Eight of these hold the equipment deck of a small indoor robot 47 mm above its chassis plate, face to face, and 1,600 are needed a year. An M4 screw enters each end on the axis, 7 to 9 mm deep, through sheet with 4.5 mm holes. One post may have to bear 300 N downward, and in a collision its share of the sideways push is 75 N.

At 1,600 a year this should be a plain bar job: hexagon bar of free-cutting steel, sawn, faced to 47 mm and tapped M4 at both ends. The hexagon needs no further machining, and a spanner can hold it while the screws are turned.

The sideways push sets the width. With both ends held, 75 N over 47 mm gives 75 × 47 / 2 = 1.8 N m at each face. On a face 12 mm across, a screw preload of about 1.1 kN keeps the joint closed, which an M4 screw gives easily. The 300 N downward is nothing to this section.

The threads are full for 11 mm, so the longest screw, at 9 mm, never reaches their end. The two tap holes leave solid steel between them.

The model, in OpenSCAD:

```openscad
// Deck post.

$fn = 96;

PLATE_Z = 144;
DECK_T = 3;
DECK_Z = 194;
POST_AF = 12;
POST_L = DECK_Z - DECK_T - PLATE_Z;
POST_THREAD = 11;
POST_D = 4;
POST_PITCH = 0.7;
eps = 0.01;

// A blind hole, up from the origin: the thread at its major diameter, then the tap drill and its point.
module tapped(d, depth, pitch) {
    core = (d - pitch) / 2;
    bottom = depth + 3 * pitch;
    rotate_extrude()
        polygon([
            [0, -eps], [d / 2, -eps], [d / 2, depth], [core, depth],
            [core, bottom], [0, bottom + 0.6 * core]
        ]);
}

difference() {
    cylinder(h = POST_L, r = POST_AF / 2 / cos(30), $fn = 6);
    tapped(POST_D, POST_THREAD, POST_PITCH);
    translate([0, 0, POST_L])
        mirror([0, 0, 1])
            tapped(POST_D, POST_THREAD, POST_PITCH);
}
```
